A shut-off valve hangs at the end of a hot vacuum line, and a bellows pulls it rearwards with 68 N. This part must pass that pull to a frame rail. From the crossing of the valve's ports (x right, y rearward, z up), the valve's flat side is at x 26 mm, with M5 threads at y ±19, z −8 mm. The rail's front face is at y 196 mm; it is 40 mm high about z −71 mm, with M5 threads at x 45 and 67 mm. The valve must be free to rise 2 mm and sink 8 mm, and is caught there, with 30 N, when the line above is taken out. It runs at 150 °C. Thirty a year.

The bracket must be stiff along the pull but leave the valve free to move up and down. A 3 mm sheet of 304, laser-cut with one fold, does both, and needs no coating beside a valve at 150 °C.

The web stands 1 mm off the valve's side, so it can't bind. It runs rearwards 40 mm high, and at the valve rises into a plate 60 mm wide. The pull acts 28.5 mm beside the web's middle: 68 x 28.5 / 60 mm³ = 32 MPa in bending, well within 304.

Two upright slots, 6.4 mm wide with 10 mm of travel, take 6 mm shoulder screws in the valve. They allow 2 mm up and 8 mm down, and their lower ends catch the valve.

At the rail a 50 mm foot is folded away from the valve, where a spanner can reach. Its two 6.6 mm holes give M5 screws some room to adjust.

The model, in CadQuery:

```python
"""Valve bracket. Takes the pull of the bellows on the valve. Its slots let the hot line grow, and catch the valve when the line above is taken out.
Here x runs to the front, y up and z to the left; the origin lies 27 mm right of the crossing of the valve's ports and 70.9 mm below it, at the rail's mid-height."""

import cadquery as cq

# These two names hold only for the sheet laid flat: on the valve, LEFT points to the rear and UP to the left
LEFT = (-1, 0, 0)
UP = (0, 0, 1)
SIDES = (-1, 1)
CLEAR = {3: 3.4, 4: 4.5, 5: 5.5, 6: 6.6, 8: 9, 12: 12.5}
DEPTH = 680
TUBE = 40
THICK = 3
BASE_Z = 90
SILL_Z = BASE_Z + TUBE
MID_Y = DEPTH / 2
OUTLET_PORT_Y = 106
KF_GAP = 3.9
ANGLE_L = 50
GUIDE_PITCH = 38
GUIDE_Z = -8
GUIDE_SLOT = 6.4
GUIDE_TRAVEL = (-8, 2)
VALVE_RAIL_Y = 642
VALVE_RAIL_Z = 400
BRACKET_W = 60
BRACKET_H = 76
BRACKET_FOOT = 50
BRACKET_SCREWS = (18, 40)
PUMP_H = 272
MOUNT_H = 15
LINE_Y, PUMP_TOP = MID_Y + OUTLET_PORT_Y, SILL_Z + MOUNT_H + PUMP_H
STOP_Z = PUMP_TOP + KF_GAP + ANGLE_L


def flange(edge, out, length, lip, t):
    """A lip folded toward -z, inner radius t, on a sheet that lies under z = 0; edge is the middle of its outer corner."""
    plane = cq.Plane(origin=edge, xDir=out, normal=cq.Vector(out).cross(cq.Vector(UP)))
    inner = plane.toWorldCoords((-t, -t)).toTuple()
    return (
        cq.Workplane(plane)
        .polyline([(-2.5 * t, 0), (-2.5 * t, -t), (-t, -t), (-t, -lip), (0, -lip), (0, 0)])
        .close()
        .extrude(length / 2, both=True)
        .edges(cq.selectors.NearestToPointSelector(edge))
        .fillet(2 * t)
        .edges(cq.selectors.NearestToPointSelector(inner))
        .fillet(t)
    )


reach, (low, high) = VALVE_RAIL_Y - LINE_Y, GUIDE_TRAVEL

web = (
    cq.Workplane("XY")
    .polyline([
        (2 * THICK - reach, -TUBE / 2), (BRACKET_W / 2, -TUBE / 2), (BRACKET_W / 2, BRACKET_H), (-BRACKET_W / 2, BRACKET_H), (-BRACKET_W / 2, TUBE / 2),
        (2 * THICK - reach, TUBE / 2),
    ])
    .close()
    .extrude(-THICK)
    .edges("|Z")
    .filter(lambda e: e.Center().x > -BRACKET_W)
    .fillet(2 * THICK)
)

slots = (
    cq.Workplane("XY")
    .pushPoints([(side * GUIDE_PITCH / 2, STOP_Z + GUIDE_Z - VALVE_RAIL_Z + (low + high) / 2) for side in SIDES])
    .slot2D(high - low + GUIDE_SLOT, GUIDE_SLOT, 90)
    .extrude(-THICK)
)

screws = (
    cq.Workplane("YZ", origin=(-reach, 0, 0))
    .pushPoints([(0, -along) for along in BRACKET_SCREWS])
    .circle(CLEAR[6] / 2)
    .extrude(THICK)
)

result = (
    web.cut(slots)
    .union(flange((-reach, 0, 0), LEFT, TUBE, BRACKET_FOOT, THICK))
    .cut(screws)
)
```
